- Job: hooks behind the edge flange of a busbar trunk and holds a plug-in box against it.
- Datum: the axis of the clamp shaft, and the shaft shoulder that the claw seats on.
- Shaft end: 11.8 mm diameter with two flats, 4.3 mm from the axis on the trunk side and 5.1 mm on the other. The flats run 2.8 mm from the shoulder. An M6 screw with a 14 mm washer closes the end.
- The trunk's side lies 15 mm from the axis. The flange may be gripped up to 15 mm in from that side.
- A return spring of 22.4 mm outside diameter presses on the shoulder side, round the shaft.
- Load: 110 N from the flange, toward the screw.
- Motion: a quarter turn, after which the claw must clear the trunk's side.
- Indoors, with splashes. 3,000 a year.

The claw has to reach past the trunk's side, yet clear it after a quarter turn. A finger 26 mm long and 20 mm wide gives 11 mm of grip. Round the shaft sits a 24 mm disc, which seats the return spring and leaves 3 mm to the trunk when turned.

The hole copies the shaft's unequal flats with 0.1 mm a side, so the claw fits only with its finger toward the trunk. At 3 mm the plate is 0.2 mm thicker than the flats are long, so the screw clamps the claw and not the shaft's end.

With 110 N at the very tip, the moment at the hole is 2,860 N·mm. The 12 mm of width left there has a section modulus of 12 x 3² / 6 = 18 mm³, so the stress is 159 MPa. S235 mild steel carries that. The part is flat: laser cut, tumbled and zinc plated against splashes.

CAD program (CadQuery, mm):

```python
"""Claw."""

import cadquery as cq

CLAW_T = 3
CLAW_REACH = 26
SHAFT_BORE = 12
SHAFT_FLATS = (-4.3, 5.1)

pad = (
    cq.Workplane("XY")
    .center(0, -CLAW_REACH / 2)
    .rect(20, CLAW_REACH)
    .extrude(-CLAW_T)
    .edges("|Z")
    .fillet(4)
)

hole = (
    cq.Workplane("XY")
    .circle(SHAFT_BORE / 2)
    .extrude(-CLAW_T)
    .intersect(
        cq.Workplane("XY")
        .center(0, sum(SHAFT_FLATS) / 2)
        .rect(SHAFT_BORE + 1, SHAFT_FLATS[1] - SHAFT_FLATS[0] + 0.2)
        .extrude(-CLAW_T)
    )
)

result = cq.Workplane("XY").circle(24 / 2).extrude(-CLAW_T).union(pad).cut(hole)
```
